Design the pivot piece of a pole-mounted drop-out fuse. It hangs in a fixed hinge, passes 100 A, and lets the fuse tube fold 28° and drop when the link melts. Sizes in mm from the hinge axis; the closed tube, in front, leans 1.8° back, and the ferrule's and flipper's sizes lean with it:

- Hinge: open-topped pockets 15.9 wide, in cheeks 61 apart. Shoulders at radius 17, above and behind, 24 to 30.5 off centre, must hold 1 kN of upward recoil until 110° open.
- Contact fingers: 20.5 behind, from 1 up, 15 to 27 off centre, 40 N each.
- Tube's ferrule: fork 19 wide inside, its closed end 35 forward with its top edge 28 up; 6 pin, 21.5 forward and 18.5 up, carrying a spring 5.9 wide; flat back 10 forward.
- Flipper: 23.4 wide, on a 7.94 tube along the axis. It throws 90°; its heel reaches 9, its 12 wide tail 10.6.
- Link leader: up to 6.35, rising behind, under an M8 x 16 bolt.

A hookstick lifts the open holder out. Outdoors for decades; 100,000 a year.

One casting keeps joints out of the current path and gives cams, lugs and lifting ring together. It is bronze, sand cast with 1° draft and machined at its stubs, cams, lobes, slot and holes.

- **Stubs:** 15.6 mm, loose by 0.3 mm in the pockets.
- **Cams:** 16 mm radius, 1 mm under the shoulders, so recoil cannot throw the stubs out. Their arc ends where the holder is 110° open, so it can then be lifted by its ring.
- **Lobes:** they meet the fingers 6 mm above the axis, so 2 × 40 N × 6 mm = 0.48 N·m helps the drop. Lobes and leader seat are silvered.
- **Lugs:** 0.8 mm clear a side in the fork, slit for the spring.
- **Slot:** 24 mm wide for the flipper. Its roof, 9 mm up, stops the heel, and a niche clears the tail.
- **Bolt hole:** threaded 17 mm deep, so the 16 mm bolt cannot bottom and also grips thin leaders.

CAD program (build123d, mm):

```python
"""Trunnion. The origin is on the hinge axis, x points forward, and z runs up the closed tube, so it leans 1.8 degrees back."""

from functools import cache
from math import cos, radians, sin
from build123d import *

LEAN = 1.8
CAST_DRAFT = 1
STOCK = 1.5
TOGGLE_X = 21.5
TOGGLE_Z = 18.5
TOGGLE_HOLE = 6.2
FLIPPER_HOLE = 8.2
SLEEVE_Z = (5.5, 28)
FORK_X = 35
STUB_D, STUB_Y, BARREL_R, BARREL_Y, BLOCK_Y, BLOCK_Z = 15.6, 38, 10, 29.5, 14.5, 27
LOOP, LOOP_T, LOOP_EYE, EYE_R = Pos(9, 0, 60) * Rot(0, 48, 0), 5, 15.5, 10  # LOOP lies in the lifting ring's front slope
LOBE_X, LOBE_Z, LOBE_Y, LOBE_END, LOBE_R, LAND_R = -20.5, 6, 15, 21.5, 4.5, 30  # the fingers press above the axis, and so help the drop
LAND = Rot(0, LEAN, 0) * Pos(LOBE_X + LAND_R, 0, LOBE_Z)  # the axis of the lobes' milled faces
CAM_R, CAM_Y = 16, 28.5  # two cams run under the hinge's shoulders until the holder is 110 degrees open
LUG_R = 7
LUG_Y = 8.7
STOP_X = 10
SLOT_Y, SLOT_Z, SLIT_W, SLIT_X, SLIT_Z = 12, 9, 6.35, 14, 23.5
CLAMP_X, CLAMP_Z, CLAMP_TAP, CLAMP_DRILL = -13, (SLOT_Z + BLOCK_Z) / 2, 17, 20  # the cable bolt stands in the middle of its seat
ENTRY_C, ENTRY_Y = 1.5, 8  # a chamfer leads the leader onto that seat
NICHE_X, NICHE_Y, NICHE_Z, NICHE_R = (-9, 2), 7, 11.5, SLIT_W / 2  # a niche in the slot's roof takes the thrown flipper's tail
FOLD = 28
STEM_X = TOGGLE_X + (FORK_X - TOGGLE_X) * cos(radians(FOLD)) - (SLEEVE_Z[1] - TOGGLE_Z) * sin(radians(FOLD))  # the ring's stem stops the toggle
UP = (Align.CENTER, Align.CENTER, Align.MIN)
ALONG_X, ALONG_Y = (0, 90, 0), (-90, 0, 0)


def outline(corners):
    """A face through corners (x, y, radius)."""
    with BuildSketch() as face:
        with BuildLine():
            FilletPolyline([c[:2] for c in corners], radius=[c[2] for c in corners], close=True)
        make_face()
    return face.sketch


def drafted(side, half, edge=0):
    """A side view, drawn both ways from the parting plane y = 0, with an edge radius."""
    with BuildPart() as slab:
        with BuildSketch():
            add(side)
        extrude(amount=half, taper=CAST_DRAFT)
        if edge:
            fillet(slab.edges().group_by(Axis.Z)[-1], edge)
        mirror(about=Plane.XY)
    return slab.part.rotate(Axis.X, 90)


def prism(half_plan, z0, z1):
    """An upright prism on a plan that is symmetric about y = 0."""
    with BuildPart() as block:
        with BuildSketch(Plane.XY.offset(z0)):
            add(outline(half_plan + [(x, -y, r) for x, y, r in half_plan[::-1]]))
        extrude(amount=z1 - z0)
    return block.part


def ring(outer, inner, length):
    with BuildPart() as tube:
        Cylinder(outer / 2, length, align=UP)
        Hole(inner / 2)
    return tube.part


def lifting_ring():
    """Two rails that arch forward and meet in a half ring."""
    root, apex, nose = Vector(-10, EYE_R, BLOCK_Z - 4), (LOOP * Pos(0, EYE_R)).position, (LOOP * Pos(LOOP_EYE, EYE_R)).position
    with BuildPart() as loop:
        with BuildLine() as path:
            FilletPolyline(root, apex, nose, radius=9)
        with BuildSketch(Plane(nose, x_dir=(0, 1, 0), z_dir=nose - apex)):
            add(outline([(0, -LOOP_T / 2, 0), (4, -2, 1.7), (4, 2, 1.7), (0, LOOP_T / 2, 0)]))
        end = loop.pending_faces[0]
        sweep(path=path.wire())
        mirror(about=Plane.XZ)
        revolve(end, (LOOP * Pos(LOOP_EYE, 0) * Rot(180, 0, 0)).z_axis, 180)
    return loop.part


@cache
def cast_trunnion():
    back, nose, front = CLAMP_X - STOCK, Vector(LOBE_X - STOCK + LOBE_R, LOBE_Z + 1.5), TOGGLE_X + LUG_R
    with BuildSketch() as lobe:
        SlotCenterPoint(nose / 2, nose, 2 * LOBE_R)
    with BuildSketch() as cam:
        Circle(CAM_R + 2)
        add(outline([(2, -9, 0), (2, 9, 0), (-20, 18, 0), (-20, -18, 0)]), mode=Mode.INTERSECT)
        fillet(cam.vertices(), 1.5)
    with BuildSketch() as barrel:
        Circle(BARREL_R)
    with BuildPart() as trunnion:
        add(drafted(outline([(-8, BLOCK_Z - 3, 0), (STOP_X - 1.5, BLOCK_Z - 3, 0), (1.5, 43, 0)]), EYE_R + 3.5))  # gussets of the lifting ring
        add(prism([(-30, EYE_R + 0.3, 0), (30, EYE_R + 0.3, 0)], 0, 50), mode=Mode.SUBTRACT)
        add(lifting_ring())
        add(drafted(outline([(back, 3, 2), (-6, -7, 3), (STOP_X + STOCK, -3, 3), (STOP_X + STOCK, 6.5, 2), (STOP_X - 1, 10, 3),
                             (STOP_X - 1, BLOCK_Z, 3), (back, BLOCK_Z, 2)]), BLOCK_Y))
        add(drafted(outline([(0, TOGGLE_Z - LUG_R, 0), (front, TOGGLE_Z - LUG_R, LUG_R), (front, BLOCK_Z, LUG_R), (0, BLOCK_Z, 0)]), LUG_Y))
        add(drafted(outline([(STEM_X - 5.5, TOGGLE_Z, 0), (STEM_X, TOGGLE_Z, 1), (STEM_X, 38, 0), (STEM_X - 3.5, 39, 0)]), 3.5))
        add(drafted(lobe.sketch, LOBE_END + STOCK))
        add(drafted(cam.sketch, CAM_Y, 1))
        add(drafted(barrel.sketch, BARREL_Y + STOCK))
        with Locations(Rot(90, 0, 0), Rot(-90, 0, 0)):
            Cone(BARREL_R - 0.2, STUB_D / 2 + 1.2, STUB_Y, align=UP)
    return trunnion.part


with BuildPart() as trunnion:
    add(cast_trunnion())
    for turn in (90, -90):
        add(Rot(turn, 0, 0) * Pos(0, 0, BARREL_Y) * ring(40, STUB_D, 20), mode=Mode.SUBTRACT)
        add(Rot(turn, 0, 0) * Pos(0, 0, LOBE_END) * ring(60, 2 * CAM_R, 20), mode=Mode.SUBTRACT)
        add(LAND * Rot(turn, 0, 0) * Pos(0, 0, LOBE_Y) * ring(80, 2 * LAND_R, 20), mode=Mode.SUBTRACT)
    add(prism([(-30, SLOT_Y, 0), (30, SLOT_Y, 0)], -20, SLOT_Z), mode=Mode.SUBTRACT)
    add(prism([(x, NICHE_Y, NICHE_R) for x in NICHE_X], 0, NICHE_Z), mode=Mode.SUBTRACT)
    add(prism([(STOP_X, LOBE_Y, 0), (30, LOBE_Y, 0)], -20, SLOT_Z), mode=Mode.SUBTRACT)
    add(prism([(-30, LOBE_Y, 0), (CLAMP_X, LOBE_Y, 6.35)], -20, BLOCK_Z), mode=Mode.SUBTRACT)
    with BuildSketch(Plane.XY.offset(SLOT_Z)), Locations((CLAMP_X - 1, 0)):
        SlotCenterToCenter(2 * ENTRY_Y, 2 * (ENTRY_C + 1), rotation=90)
    extrude(amount=ENTRY_C + 0.5, taper=45, mode=Mode.SUBTRACT)
    with BuildSketch(Plane.XY.offset(SLIT_Z)):
        SlotCenterPoint((TOGGLE_X + LUG_R, 0), (SLIT_X, 0), SLIT_W)
    extrude(amount=-SLIT_Z, mode=Mode.SUBTRACT)
    with Locations(Rot(ALONG_Y)):
        Hole(FLIPPER_HOLE / 2)
    with Locations(Pos(TOGGLE_X, 0, TOGGLE_Z) * Rot(ALONG_Y)):
        Hole(TOGGLE_HOLE / 2)
    with Locations(Pos(CLAMP_X, 0, CLAMP_Z) * Rot(ALONG_X)):
        Hole(4, CLAMP_TAP)
        Hole(3.4, CLAMP_DRILL)

result = trunnion.part
```
